Fingers must not reach the pinion under a robot gripper's head plate. Please design a cover for it. Take the plate's underside as zero height and the pinion's axis as centre.

The pinion is 33 mm across its teeth and ends 12.5 below the plate. Two racks slide past it along x, one on each side. Each fills the space from 13.5 to 27.5 beside the axis and from 3 to 13 below the plate. With the jaws shut it sticks out at both ends, and its inner end lies 33 from the centre; with them open, its inner end lies 13 from the centre. The plate has two M3 threads on the y axis, 34 to each side. Bearing carriages begin 41.5 from the centre along y and, with the jaws shut, 27 from it along x. Between the carriages, the shut jaws' edges come to 47 from the centre along x, and a finger must not be trapped there either. Coolant mist; 100 grippers a year.

The guard is a cup of 44 × 78 × 16 that hangs under the plate. Its 2 mm floor begins 14 down, 1 below the racks. It is 44 wide along x, so shut jaws with their edges at 47 would stay 47 − 22 = 25 away from it, the finger gap of ISO 13854. At 78 long it keeps 2.5 from the carriages.

The racks need more room than that. As the jaws shut, each rack's inner end comes 11 out of the guard, toward the other jaw's edge, and with that edge at 47 a finger would have 47 − 33 = 14 instead of 25. So the jaws' designer is asked to set the recess in each jaw back from 47 to 33 + 25 = 58. That leaves a finger 25 at the racks' ends and 58 − 22 = 36 at the guard's sides.

A finger can also be caught at the guard's corners, where the shut carriages leave only 7, and between a rack's inner end and the carriage beside it, which pass each other 41.5 − 27.5 = 14 apart. No recess alone cures that, and this guard doesn't either. The head needs a warning sign, and hands must stay out from under it while the gripper has power. The head's designer is asked for the sign: crushing of hands, ISO 7010 W024, 40 wide, on the plate's upper face over each jaw. But a sign only warns. With the rails farther apart, so that carriages and jaw arms begin at 39 + 25 = 64 along y, both traps would be gone, and the head would be 2 × (64 − 41.5) = 45 wider. A longer guard, closed round the racks' inner ends, would cure both too. With the jaws open, the carriages begin 47 from the centre along x and the jaw arms 52. So a guard of 2 × (52 + 4) = 112 along x, with 4 for its rounded corners, would have them always slide along its straight sides, too near for a finger to get between. But the recess in each jaw would then have to go back to 56 + 25 = 81, and each rack's inner screw, now at 66, would have to move outward. Whether to widen the head, to lengthen the guard or to rely on the sign and the rule is for the lead engineer to choose. The model below holds only the guard.

The side walls are 2 thick. Each is open where the racks pass, from 12.5 to 28.5 beside the axis, which gives a rack 1 mm on either side. The wall between them covers the pinion. With the jaws shut, the racks fill the ways. With the jaws open, each rack's inner end stands 9 inside the guard, and whether a fingertip can then touch the pinion is to be tested.

Beyond the racks the ends are solid, 10.5 thick, and take the two M3 screws at 34. Counterbores 6.2 wide and 6 deep sink their heads, so nothing stands below the floor.

With two cross ways in a thin cup and only 100 a year, powder printing in PA12 fits better than a mould or milling. The nylon takes knocks and coolant.

The model, in CadQuery:

```python
"""Pinion guard. A cup that hangs under the head plate, with a way for each rack."""

import cadquery as cq

MODULE = 1.5
PINION_TEETH = 20
PITCH_R = MODULE * PINION_TEETH / 2
RACK = (133, 14)
GUARD, GUARD_WALL, GUARD_SCREW_Y = (44, 78, 16), 2, 34  # over the pinion
CLEAR = {3: 3.4, 4: 4.5, 5: 5.5, 6: 6.6, 8: 9, 10: 11}

GUARD_SCREWS = [(0, s * GUARD_SCREW_Y) for s in (1, -1)]

depth, near, far = GUARD[2] - GUARD_WALL, PITCH_R - MODULE - 1, PITCH_R - MODULE + RACK[1] + 1
guard = (
    cq.Workplane("XY")
    .rect(*GUARD[:2])
    .extrude(-GUARD[2])
    .edges("|Z")
    .fillet(4)
    .faces(">Z")
    .workplane(origin=(0, 0, 0))
    .rect(GUARD[0] - 2 * GUARD_WALL, 2 * far)
    .cutBlind(-depth)
    .pushPoints([(0, s * (near + far) / 2) for s in (1, -1)])
    .rect(GUARD[0], far - near)
    .cutBlind(-depth)
    .faces("<Z")
    .workplane(origin=(0, 0, -GUARD[2]))
    .pushPoints(GUARD_SCREWS)
    .cboreHole(CLEAR[3], 6.2, GUARD[2] - 10)
)

result = guard
```
